- Needed: 600 a year, two to a printer, one in each front corner between the upright gantry plate and a side rail. It keeps the two square in plan.
- Datum: the corner where the gantry's front face meets the rail's inner face. Both are 3 mm plates.
- Each has two level slots at 21 mm centres for 7 mm tabs, with an M3 clearance hole between them. The middle of the set is 57 mm from the corner in the gantry and 61 mm in the rail, at one height.
- The gantry's slots are long enough for the brace to enter 3.2 mm away from the rail and then slide into it.
- Worst load: a 50 N shove at the front of the base, 209 mm ahead of the gantry, shared by two braces.
- Parts of the moving bed pass 10 mm above the slots' middle.

The shove gives 50 × 209 / 2 = 5.2 N m at each corner. The line between the two joints lies 41.6 mm from the corner, so the brace carries about 125 N along it, in pull or push.

That is light work for a flat plate. It is laser cut from 3 mm S235, tumbled and coated, and lies level, well below the bed's moving parts.

Each edge has two tabs for shear and a cross-shaped slot that traps an M3 lock nut, so one screw from outside draws the joint shut. In push, the gantry's long slots leave the tabs free to slide away from the rail, so there the screw's grip holds the force's share along the gantry, 125 × 57 / 83.5 = 85 N. At a friction of 0.15 that takes about 570 N of clamp, which an M3 screw gives at some 0.35 N m beyond the lock nut's drag. The edges are 46 mm long, which leaves material on both sides of the 28 mm that the tabs span.

The inner corner is left out, because the force runs straight from joint to joint. What remains is a strap about 34 mm wide, stressed to little more than 1 MPa away from the nut slots.

The model, in build123d:

```python
"""Corner brace."""

from functools import cache
from build123d import *

T = 3  # plate thickness
TAB_W = 7
TAB_PITCH = 21
TAB_LEAD_IN = 0.5
M3_HOLE = 3.4
NUT_SEAT = 3  # from the edge to the face that the nut bears on
NUT_POCKET_W = 5.9
LOCK_NUT_POCKET = 4.4
SCREW_SLOT = 10  # room for the screw's tip
BRACE_ALONG_GANTRY, BRACE_ALONG_RAIL = (33, 79), (38, 84)
BRACE_GANTRY_JOINT, BRACE_RAIL_JOINT, BRACE_TIP = 57, 61, 2


def edge_at(x, y, facing):
    """A joint on a plate's edge; its tabs point to the side named."""
    return Location((x, y), {"up": 0, "left": 90, "down": 180, "right": 270}[facing])


BRACE_JOINTS = [edge_at(-BRACE_GANTRY_JOINT, 0, "up"), edge_at(0, -BRACE_RAIL_JOINT, "right")]


def outline(*corners):
    """A polygon through corners (x, y), rounded at those given as (x, y, radius)."""
    with BuildSketch() as shape:
        with BuildLine():
            Polyline(*[c[:2] for c in corners], close=True)
        make_face()
        for x, y, radius in (c for c in corners if len(c) == 3):
            fillet(shape.vertices().sort_by_distance((x, y, 0))[0], radius)
    return shape.sketch


@cache
def tabs():
    with BuildSketch() as pair:
        with GridLocations(TAB_PITCH, 0, 2, 1):
            Rectangle(TAB_W, T, align=(Align.CENTER, Align.MIN))
        chamfer(pair.vertices().group_by(Axis.Y)[-1], TAB_LEAD_IN)
    return pair.sketch


@cache
def nut_slot(pocket=LOCK_NUT_POCKET, seat=NUT_SEAT):
    """The cross-shaped slot for an M3 screw and its nut, 5.5 across flats."""
    with BuildSketch() as cross:
        Rectangle(M3_HOLE, SCREW_SLOT, align=(Align.CENTER, Align.MAX))
        with Locations((0, -seat)):
            Rectangle(NUT_POCKET_W, pocket, align=(Align.CENTER, Align.MAX))
    return cross.sketch


(near_x, far_x), (near_y, far_y) = BRACE_ALONG_GANTRY, BRACE_ALONG_RAIL
with BuildPart() as brace:
    with BuildSketch():
        add(outline((-near_x, 0), (-far_x, 0), (-far_x, -BRACE_TIP), (-BRACE_TIP, -far_y), (0, -far_y), (0, -near_y)))
        with Locations(*BRACE_JOINTS):
            add(tabs())
            add(nut_slot(), mode=Mode.SUBTRACT)
    extrude(amount=T)

result = brace.part
```
